Our home robot parks over a dock whose two spring pins press upward against its underside. I need the contact that each pin meets; there are two in a robot, so 2,000 a year.

The datum is the centre of a 3.2 mm hole in the robot's flat plastic bottom cover, which is 2.5 mm thick. Inside, the chassis lies 4.5 mm above the cover. The two holes are 60 mm apart sideways. After parking, a pin may land up to 10 mm sideways and 5 mm fore and aft of its hole. Each contact carries 3 A at 19 V, and the current has to reach a lead inside the cover. The cover is 14 mm above the floor and the robot crosses 10 mm sills, so stay within 3 mm below the cover. Expect dust, damp floors and daily docking.

The landing error sets the size. A plate of 30 x 16 mm reaches 15 mm sideways and 8 mm fore and aft of its hole, so a pin at its worst still lands 5 and 3 mm inside the edges. The two plates stay 30 mm apart, far enough that a pin can't bridge them.

I use brass, 1.21 mm thick, laser-cut flat: there is nothing to bend, and a stamping tool isn't needed for so plain a shape. It conducts 3 A without noticeable heat, and it hangs well within the 3 mm allowed. Nickel plating keeps the face from tarnishing.

A 3 mm hole in the middle takes a pressed-in M3 stud. The stud passes through the cover, and a nut inside clamps the plate and the lead together. The stud is 8 mm long from the plate's lower face, so it ends 4.3 mm above the cover's inside, 0.2 mm short of the chassis; a longer one would strike it. The corners are rounded to 4 mm, so that they don't catch on a sill or a cloth.

The model, in CadQuery:

```python
"""Charge contact. The origin is on the hole's axis, in the face that the pins meet, 1.21 below the cover; z points up to the cover."""

import cadquery as cq

CONTACT = (30, 16, 1.21)

contact = (
    cq.Workplane("XY")
    .box(*CONTACT, centered=(True, True, False))
    .edges("|Z")
    .fillet(4)
    .cut(cq.Workplane("XY").circle(3 / 2).extrude(CONTACT[2]))
)

result = contact
```
